Two rollers carry a filament spool by its rims and must let the printer draw filament with little pull.
- Spool: 310 mm across, 90 wide, 3 kg full. Its plastic rims must not wander off sideways.
- The two axles lie level, 176 apart, 17 above a flat roof.
- Each axle is a fixed 5 mm shaft. Ball bearings type 625, 16 across and 5 wide, sit at the roller's ends, flush with them.
- Only the bearings' inner rings, 8.5 across, may touch the supports. These have a boss round each end of the axle, 8.4 across and 0.6 high; the bosses stand 104.8 apart.
- The roller should run quietly and never need oil.
- We make 40 a year.

Acetal runs quietly against plastic rims, needs no oil and turns cleanly. At forty a year a lathe is the natural choice, since both bearing seats must be round and in line.

The roller is 104 mm long, 0.4 short of the boss at each end. Its body is 24 mm across. Collars of 28 mm at the ends keep the rims in; the track between them is 91 mm, 1 mm more than the spool. Each collar begins with a 3 mm slope, so a rim that drifts is led back and does not catch. The collars still clear the roof by 3 mm.

Each seat is 5 mm deep and 15.92 across, so the bearing presses in with 0.08 mm. The 10 mm bore between the seats clears both the axle and the inner rings. Each roller carries 29.4/2/0.85 = 17 N, so the bearings hardly notice it.

CAD program (CadQuery, mm):

```python
"""Spool roller."""

import cadquery as cq

ROLLER_D = 24
ROLLER_L = 104
COLLAR_D = 28
COLLAR_L = 6.5
COLLAR_SLOPE = 3
ROLLER_BORE = 10
BEARING_D, BEARING_W = 16, 5  # 625
ROLLER_SEAT = BEARING_D - 0.08


def spun(points):
    """A body turned about z from its radii and heights."""
    return cq.Workplane("XZ").polyline(points).close().revolve(360, (0, 0), (0, 1))


end, seat, collar = ROLLER_L / 2, ROLLER_L / 2 - BEARING_W, ROLLER_L / 2 - COLLAR_L
half = [(ROLLER_BORE / 2, seat), (ROLLER_SEAT / 2, seat), (ROLLER_SEAT / 2, end), (COLLAR_D / 2, end), (COLLAR_D / 2, collar + COLLAR_SLOPE), (ROLLER_D / 2, collar)]

result = spun(half + [(r, -z) for r, z in half[::-1]])
```
